Two side brushes of a robot vacuum must turn in opposite directions from one shaft. This part sits on that shaft, drives one brush by belt and passes the motion on to an idler for the other. Heights are from the floor, on the shaft's axis.

- Shaft: steel, 2 mm, from a shoulder at z 38.1 to its end at z 43.1, knurled between z 38.6 and 42.1; 375 rpm.
- Idler: PA6, 12 mm away, to turn at the same speed the other way; its teeth have module 0.5 and lie between z 38.1 and 40.1.
- Belt: round rubber, 1.2 mm, at z 41.2, to a pulley of 13.4 mm pitch diameter that should turn at about 235 rpm.
- Each brush takes about 3 mN·m.
- The gearbox ends at z 38.0 and a circuit board begins at z 45.6.
- Yearly need: 200,000.

Gear and pulley are one moulding, so a single press fit drives both brushes. Acetal slides well against the PA6 idler.

Equal speed at 12 mm between centres means 12/0.5 = 24 teeth, 2 mm wide. The belt groove above has a pitch diameter of 13.4 x 235/375 = 8.4 mm. It is round-bottomed to fit the belt, with flanges 10.4 mm across. An idler with the same flanges would pass 1.6 mm away.

The load is small. Both brushes together take 2 x 3 x 8.4/13.4 = 3.8 mN·m from the shaft. A 1.96 mm bore pressed on the knurl along 3.5 mm carries that, so there is no key or screw. The bore's chamfered foot seats on the shoulder at z 38.1, which sets the groove's height and keeps the part 0.1 mm off the gearbox. The groove is an undercut and needs two slides.

The part in CadQuery (millimetres):

```python
"""Drive pulley. On the worm wheel's shaft; drives the right belt and the idler."""

import math
import cadquery as cq

BELT_D, BELT_Z, GROOVE_HALF = 1.2, 41.2, 0.8
SMALL_PULLEY = 8.4
PRESS_D = 1.96
SEAT_CHAMFER = 0.15
MODULE, PRESSURE, TOOTH_PLAY = 0.5, 20, 0.06
PULLEY_TEETH = 24
PULLEY_Z = 38.1
PULLEY_FACE = 2
IDLER_TOP = BELT_Z + 1.8


def polar(r, angle):
    return r * math.cos(math.radians(angle)), r * math.sin(math.radians(angle))


def turned(*points):
    """A section of (radius, z) points, revolved about z."""
    return cq.Workplane("XZ").polyline(points).close().revolve(360, (0, 0, 0), (0, 1, 0))


def hole(d, z0, z1, lead_in):
    """A cored hole from its chamfered mouth at z0 to z1."""
    mouth = [(d / 2 + lead_in, z0), (d / 2, z0 + math.copysign(lead_in, z1 - z0))]
    return turned((0, z0), *mouth, (d / 2, z1), (0, z1))


def flank(teeth, shift=0.0, play=TOOTH_PLAY):
    """An involute flank from root to tip, as (radius, half the tooth's angle)."""
    pitch, pressure = MODULE * teeth / 2, math.radians(PRESSURE)
    base, root, tip = pitch * math.cos(pressure), pitch + MODULE * (shift - 1.25), pitch + MODULE * (shift + 1)
    involute = lambda a: math.tan(a) - a
    half = (MODULE * (math.pi / 2 + 2 * shift * math.tan(pressure)) - play) / (2 * pitch) + involute(pressure)
    return [(r, math.degrees(half - involute(math.acos(min(base / r, 1))))) for r in (root + (tip - root) * k / 5 for k in range(6))]


def toothed(teeth, side, z0):
    """A gear's outline at z0 from one flank, with a tooth on +x."""
    root, half = side[0]
    outline = cq.Workplane("XY", origin=(0, 0, z0)).moveTo(*polar(root, -half))
    for k in range(teeth):
        at = 360 * k / teeth
        rising, falling = [polar(r, at - a) for r, a in side], [polar(r, at + a) for r, a in side[::-1]]
        outline = (
            outline.spline(rising[1:], includeCurrent=True)
            .lineTo(*falling[0])
            .spline(falling[1:], includeCurrent=True)
            .lineTo(*polar(root, at + 360 / teeth - half))
        )
    return outline.close()


def grooved_rim(pitch_d, z0, z1):
    """A pulley with a round-bottomed groove for the belt."""
    r, flange, half = pitch_d / 2, pitch_d / 2 + 1, BELT_D / 2 + 0.05
    return (
        cq.Workplane("XZ")
        .moveTo(r, BELT_Z - half)
        .lineTo(flange, BELT_Z - GROOVE_HALF)
        .lineTo(flange, z0)
        .lineTo(0, z0)
        .lineTo(0, z1)
        .lineTo(flange, z1)
        .lineTo(flange, BELT_Z + GROOVE_HALF)
        .lineTo(r, BELT_Z + half)
        .threePointArc((r - BELT_D / 2, BELT_Z), (r, BELT_Z - half))
        .close()
        .revolve(360, (0, 0, 0), (0, 1, 0))
    )


def geared_pulley():
    gear = toothed(PULLEY_TEETH, flank(PULLEY_TEETH), PULLEY_Z).extrude(PULLEY_FACE)
    return gear.union(grooved_rim(SMALL_PULLEY, PULLEY_Z + PULLEY_FACE, IDLER_TOP - 0.2))


result = geared_pulley().cut(hole(PRESS_D, PULLEY_Z, IDLER_TOP, SEAT_CHAMFER))
```
